A flat lead of three wires, each 1.4 mm thick, leaves a servo's case through a notch in a 1.0 mm wall. The lead must be gripped there so that tugs don't reach its solder joints, and it must not be bent sharply at the wall. The notch is 6.2 mm wide and 3.4 mm high, with the lead at mid-height, and a second case piece closes its open side. Behind the wall there is room 8.2 mm wide and 1.2 mm deep; outside, up to 5 mm may stand out. The lead is threaded before it is soldered. The inside of the case holds grease. 20,000 pieces a year.

The case itself can do part of the gripping if the part is soft and slightly too tall. I make it 3.8 mm high for the 3.4 mm notch. Of that, 2.4 mm is rubber above and below the wires, so closing the case squeezes it by a sixth, onto the lead.

That grip alone is too light. Rubber of 60 Shore A, with a modulus of about 4 MPa, presses with some 0.7 MPa when squeezed by a sixth. On 4.2 x 1.0 mm above the lead and as much below, at a friction of 0.5, that holds about 3 N, and a harder tug reaches the solder joints. So the lead is also glued into the inner 1.9 mm of the slot, with cyanoacrylate, which holds on NBR and on PVC insulation. I take a gel, which doesn't creep along the wires, so the nose stays free of glue and supple. A pull on closed cases must then show how much the shoulders hold.

The way for the lead is a round-ended slot of 4.2 x 1.4 mm, the size of three wires side by side. The neck is 6.2 mm wide and 1.05 long, to sit over the wall. Shoulders of 0.8 mm on each side, inside and out, stop it from being pulled or pushed through. The inner one is 0.85 mm thick, within the room there.

Outside, a nose 3.5 mm long tapers at 12 degrees a side and ends in rounded edges, so the lead bends gradually sideways. But a flat lead bends more easily up and down, and a nose that stays 3.8 mm high to its end is too stiff there. So its top and bottom taper too, by 8 degrees each. That leaves it 2.8 mm high at the end, with 0.7 mm of rubber above and below the wires. NBR stands up to the grease. It is pressed in a closed mould round a loose core, which forms the slot.

The model, in build123d:

```python
"""Grommet. Its origin is on the lead, at the outside of the wall."""

import math
from build123d import *

BODY_Z = 6.2
WALL = 1.0
DRAFT = 0.5
PLAY = 0.05
EDGE_R = 0.25
GROMMET_W, GROMMET_FLANGE, GROMMET_FLANGE_T, GROMMET_NOSE_L, GROMMET_NOSE_TAPER, GROMMET_NOSE_SLOPE = 6.2, 0.8, 0.9, 3.5, 12, 8  # the nose tapers by 12 degrees at each side, by 8 at top and bottom
WIRE_D, LEAD_Z = 1.4, 4.5
NOTCH_H, GROMMET_SQUEEZE = 2 * (BODY_Z - LEAD_Z), 0.4  # the case squeezes the grommet's rubber by a sixth, onto the lead


def lean(height, angle=DRAFT):
    return height * math.tan(math.radians(angle))


wide = GROMMET_W + 2 * GROMMET_FLANGE
with BuildPart() as grommet:
    with BuildSketch():
        nose = wide / 2 - lean(GROMMET_NOSE_L, GROMMET_NOSE_TAPER)
        side = [(nose, GROMMET_NOSE_L), (wide / 2, 0), (GROMMET_W / 2, 0), (GROMMET_W / 2, -WALL - PLAY), (wide / 2, -WALL - PLAY), (wide / 2, -WALL - GROMMET_FLANGE_T)]
        Polygon(*side[::-1], *[(-x, y) for x, y in side], align=None)
    high = (NOTCH_H + GROMMET_SQUEEZE) / 2
    extrude(amount=high, both=True)
    # The nose gets lower toward its end, as a flat lead bends most easily up and down
    for up in (-1, 1):
        split(bisect_by=Plane((0, 0, up * high), z_dir=(0, lean(1, GROMMET_NOSE_SLOPE), up)), keep=Keep.BOTTOM)
    fillet(grommet.edges().group_by(Axis.Y)[-1], 2 * EDGE_R)
    # The way for the lead, which is glued into the inner 1.9 of it
    with BuildSketch(Plane.XZ):
        SlotOverall(3 * WIRE_D, WIRE_D)
    extrude(amount=GROMMET_NOSE_L, both=True, mode=Mode.SUBTRACT)

result = grommet.part
```
